This cap closes the back of a 23 mm air spindle, clamps the motor and connects its air. Take the motor's rear plate as datum, with the spindle's axis level. The housing offers M21 x 0.5 from 0.5 to 4 mm, then a 21.2 mm bore to its end at 6.1 mm. In the plate, air openings 7 mm from the axis run from 45 degrees below level up to 30 degrees either side of the top; seen from behind, the inlet is on the left, 2.8 mm wide, and the exhaust on the right, 3.4 mm wide. Flush in the plate lies a ball bearing, whose 9 mm outer ring the cap must back and whose inner ring, 5.6 mm across, turns. A 1.5 mm pin stands out 3.5 mm at 8.45 mm below the axis, and a turning screw head 3 mm at the centre. Two pipes must leave downward and unscrew: their roots are M5.5 x 0.5 for the inlet and M6 x 0.5 for the exhaust, 8 mm long, behind a 7.5 mm shoulder with an O-ring, and fittings 16 mm across start 25 mm past the shoulder. Air is at 5 bar, a hose may pull 50 N 108 mm out, and the cap must pass a 23 mm bore. 1,000 a year, at low cost.

Two deep, stepped cross holes and no running fit make this a job for aluminium 6061-T6: turned, milled, tapped and black anodised, with the threads masked. It is 22.6 mm across and 19.6 mm long.

To clamp the motor, its nose must touch the plate first, so the flange stands 0.3 mm off the housing. The nose is plain, 20.2 mm across, until it is past the start of the housing's thread. An O-ring groove behind the thread seals the 21.2 mm bore.

The air holes enter 30 degrees either side of the top. From there each pipe socket runs down through the cap, with nearly 16 mm of metal for thread, shoulder and seal. The sockets splay 9 degrees each way. Parallel pipes would stand 7 mm apart; splayed, the fittings start 18 mm apart.

A 0.75 mm pocket holds a 1 mm gasket over the inlet, squeezed by a quarter. A 7.5 mm recess clears the screw and the bearing's inner ring, and leaves metal behind the outer ring, a 1.6 mm hole takes the pin, and flats 20 mm across take a spanner.

The part in CadQuery (millimetres):

```python
"""Rear cap. Its z axis runs to the rear from the motor's rear plate, and y points up.

Names that end in _X are stations along the axis, from the front face of the spindle's body.
"""

from math import cos, radians, sin, tan
import cadquery as cq

BODY_L = 166.6
CAP_D, CAP_L = 22.6, 13.5
CAP_X = BODY_L - CAP_L
FLAT_AF, FLAT_W, FLAT_FLANK = 20, 3, 30
CAP_FLAT_X = CAP_X + 3.5
EDGE = 0.2
FINE = 0.5
LEAD_IN = 0.4
RUN_OUT = 1
CAP_THREAD = 21
TAKE_UP = 0.3  # the cap stands off the housing, so that it clamps the motor
RING_X = 102.5
RING_W = 4.5
WASHER_T = 0.5
CYLINDER_L = 27
FRONT_PLATE_L = 7
REAR_PLATE_L = 5.5
FRONT_PLATE_X = RING_X + RING_W + WASHER_T
CYLINDER_X = FRONT_PLATE_X + FRONT_PLATE_L
REAR_PLATE_X = CYLINDER_X + CYLINDER_L
CAP_FACE_X = REAR_PLATE_X + REAR_PLATE_L  # the cap clamps the stack metal to metal, and backs the rear bearing
KIDNEY_START, PORT_R, PORT_ANGLE = -45, 7, 60
GASKET_W = 4.6
GASKET_POCKET = 0.75
DOWEL_R = 8.45
DOWEL_HOLE_D = 1.6
DOWEL_HOLE_L = 4
RECESS_D, RECESS_L = 7.5, 3.5  # clears the rear bearing's inner ring and the rotor screw
CAP_NOSE_X = CAP_FACE_X + RUN_OUT / 2 + TAKE_UP  # the cap's plain nose passes the end of the housing's thread
CAP_SEAL_X, CAP_GROOVE_D, CAP_SEAL_BORE = CAP_X - 1.8, 19.6, 21.2  # for a 19 x 1 O-ring
PIPE_X = CAP_X + CAP_L / 2
SPLAY = 9
PIPE_START, ROOT_L = 2, 8  # from the port's axis to the tip, and on to the shoulder
SOCKET_D = 7.6
ROOT_TAP_L = 9
ROOT_DRILL_L = 11.5
ENTRY_D, ENTRY_Z, ENTRY_ANGLE = 8.4, 2, 30  # lead-in for the O-ring
SEAL_W = 1.3
INLET = dict(side=-1, thread=5.5, port=3.2)
EXHAUST = dict(side=1, thread=6, port=4)


def root(d):
    """The relief's diameter at a fine thread."""
    return d - 2 * LEAD_IN


def polar(r, angle):
    return r * cos(radians(angle)), r * sin(radians(angle))


def turned_cap():
    """The cap's turned blank, with its free edges broken."""
    nose_r, thread_r = root(CAP_THREAD) / 2, CAP_THREAD / 2
    groove_r, land_r, cap_r = CAP_GROOVE_D / 2, (CAP_SEAL_BORE - 0.1) / 2, CAP_D / 2
    nose_z = CAP_NOSE_X - CAP_FACE_X
    seal_z = CAP_SEAL_X - CAP_FACE_X
    shoulder_z = CAP_X + TAKE_UP - CAP_FACE_X
    length = BODY_L - CAP_FACE_X
    points = [
        (0, 0),
        (nose_r - EDGE, 0),
        (nose_r, EDGE),
        (nose_r, nose_z),
        (thread_r, nose_z + LEAD_IN),
        (thread_r, seal_z - EDGE),
        (thread_r - EDGE, seal_z),
        (groove_r, seal_z),
        (groove_r, seal_z + SEAL_W),
        (land_r - EDGE, seal_z + SEAL_W),
        (land_r, seal_z + SEAL_W + EDGE),
        (land_r, shoulder_z),
        (cap_r - EDGE, shoulder_z),
        (cap_r, shoulder_z + EDGE),
        (cap_r, length - 0.5),
        (cap_r - 0.5, length),
        (0, length),
    ]
    return cq.Workplane("XZ").polyline(points).close().revolve(360, (0, 0, 0), (0, 1, 0))


def spanner_notches(z):
    """The body's two spanner flats, with their sloping flanks."""
    depth = 2
    mouth = FLAT_W / 2 + depth * tan(radians(FLAT_FLANK))
    flat = FLAT_AF / 2
    notch = (
        cq.Workplane("XZ", origin=(0, 0, z))
        .polyline([(flat, -FLAT_W / 2), (flat + depth, -mouth), (flat + depth, mouth), (flat, FLAT_W / 2)])
        .close()
        .extrude(CAP_D / 2, both=True)
    )
    return notch.union(notch.mirror("YZ"))


def port_at(line):
    """Where a line's port leaves the cap."""
    x, y = polar(PORT_R, PORT_ANGLE)
    return line["side"] * x, y


def inlet_kidney(width, depth):
    """The gasket's pocket, along the plate's inlet opening."""
    first, last = 180 - PORT_ANGLE, 180 - KIDNEY_START
    middle = (first + last) / 2
    inner, outer = PORT_R - width / 2, PORT_R + width / 2

    def tip(angle, way):
        x, y = polar(PORT_R, angle)
        dx, dy = polar(width / 2, angle + way * 90)
        return x + dx, y + dy

    return (
        cq.Workplane("XY")
        .moveTo(*polar(outer, first))
        .threePointArc(polar(outer, middle), polar(outer, last))
        .threePointArc(tip(last, 1), polar(inner, last))
        .threePointArc(polar(inner, middle), polar(inner, first))
        .threePointArc(tip(first, -1), polar(outer, first))
        .close()
        .extrude(depth)
    )


def pipe_socket(line):
    """The hole that takes a pipe, from its bottom outward: core, thread, seal bore and lead-in."""
    lead_in = (ENTRY_D - SOCKET_D) / 2 / tan(radians(ENTRY_ANGLE))
    core_r, thread_r = (line["thread"] - FINE) / 2, line["thread"] / 2
    points = [
        (0, -ROOT_DRILL_L),
        (core_r, -ROOT_DRILL_L),
        (core_r, -ROOT_TAP_L),
        (thread_r, -ROOT_TAP_L),
        (thread_r, 0),
        (SOCKET_D / 2, 0),
        (SOCKET_D / 2, ENTRY_Z),
        (ENTRY_D / 2, ENTRY_Z + lead_in),
        (ENTRY_D / 2, CAP_D),
        (0, CAP_D),
    ]
    # the sketch's y axis runs out along the pipe, from the port's axis
    place = cq.Plane(
        origin=(*port_at(line), PIPE_X - CAP_FACE_X),
        xDir=(*polar(1, line["side"] * SPLAY), 0),
        normal=(0, 0, -1),
    )
    shoulder = PIPE_START + ROOT_L
    return (
        cq.Workplane(place)
        .polyline([(r, shoulder + z) for r, z in points])
        .close()
        .revolve(360, (0, 0, 0), (0, 1, 0))
    )


cap = (
    turned_cap()
    .cut(spanner_notches(CAP_FLAT_X - CAP_FACE_X))
    .cut(cq.Workplane("XY").circle(RECESS_D / 2).extrude(RECESS_L))
    .cut(inlet_kidney(GASKET_W, GASKET_POCKET))
    .cut(cq.Workplane("XY").moveTo(0, -DOWEL_R).circle(DOWEL_HOLE_D / 2).extrude(DOWEL_HOLE_L))
)
for line in (INLET, EXHAUST):
    port = cq.Workplane("XY").moveTo(*port_at(line)).circle(line["port"] / 2).extrude(PIPE_X - CAP_FACE_X)
    cap = cap.cut(port).cut(pipe_socket(line))

result = cap
```
